A floor robot charges through two contacts on its underside; please design one contact. Both are alike, so we need 100,000 a year.

Take the contact's centre as datum, x sideways, y fore and aft. It lies on a flat plastic face, 22 × 16 mm, with a 1.5 mm bevel round it, in a floor 2.0 mm thick. Two slots go through the floor, each 1.4 mm wide in x and 5 mm long in y, centred at x ±9.7. Above the floor there is a pocket 21.6 × 14 mm, where a lead is soldered on.

The dock's sprung pin has a 3 mm tip and slides on as the robot arrives. It may end up 7 mm off in x and 4 mm off in y. It carries 0.6 A at 19 V. The underside meets damp floors, grit and a mop. The contact must not work loose, and nothing may stand out that catches on carpet.

With its tip's radius, the pin needs 8.5 mm either way in x and 5.5 mm in y. A plate of 20 × 14 mm covers that. Brass C260 bends, solders and conducts well, and nickel plating keeps the face bright on damp floors. At this number a progressive die makes it from 0.4 mm strip.

A leg 4 mm wide rises at each end, passes its slot and is folded inward over the floor. The gap between plate and tab is 2.0 mm, the floor's own thickness, so the plate is clamped without a screw. The folded tabs also give the lead a place to be soldered.

Small reliefs beside each leg let it bend with a 0.4 mm inside radius without tearing the plate's edge. The corners are rounded by 1 mm, and only the sheet's 0.4 mm stands below the plastic.

The model, in OpenSCAD:

```openscad
// Charging plate.

$fn = 96;
eps = 0.01;

WALL = 2;
PLATE_L = 20;
PLATE_W = 14;
PLATE_T = 0.4;
PLATE_LEG = 4;
PLATE_FOLD = 3;

PLATE_BEND = 0.4;
PLATE_RISE = WALL + 2 * PLATE_T;

folded = true;

// Points of an arc about c, from angle a0 to a1.
function arc(c, r, a0, a1, n = $fn / 4) =
    [for (i = [0:n]) let (a = a0 + (a1 - a0) * i / n) c + r * [cos(a), sin(a)]];

// The shape and its twin on the other side.
module both() {
    children();
    mirror([1, 0]) children();
}

// One leg of the charging plate, with its tab folded over or still upright.
module plate_section(folded) {
    t = PLATE_T;
    r = PLATE_BEND;
    x = PLATE_L / 2;
    o = r + t;
    top = PLATE_RISE;
    end = x - PLATE_FOLD;
    tip = top - o + PI / 2 * (r + t / 2) + PLATE_FOLD - o;

    low = [x - o, o];
    high = [x - o, top - o];
    tab = folded
        ? concat(arc(high, o, 0, 90), [[end, top], [end, top - t]], arc(high, r, 90, 0))
        : [[x, tip], [x - t, tip]];

    polygon(concat([[0, 0]], arc(low, o, -90, 0), tab, arc(low, r, 0, -90), [[0, t]]));
}

// bend reliefs beside the legs
module relief() {
    translate([PLATE_L / 2 - 1.4, -PLATE_LEG / 2 - 0.6])
        square([1.4 + eps, PLATE_LEG + 1.2]);
}

union() {
    linear_extrude(PLATE_T)
        difference() {
            offset(r = 1) square([PLATE_L - 2, PLATE_W - 2], center = true);
            both() relief();
        }
    rotate([90, 0, 0])
        linear_extrude(PLATE_LEG, center = true)
            both() plate_section(folded);
}
```
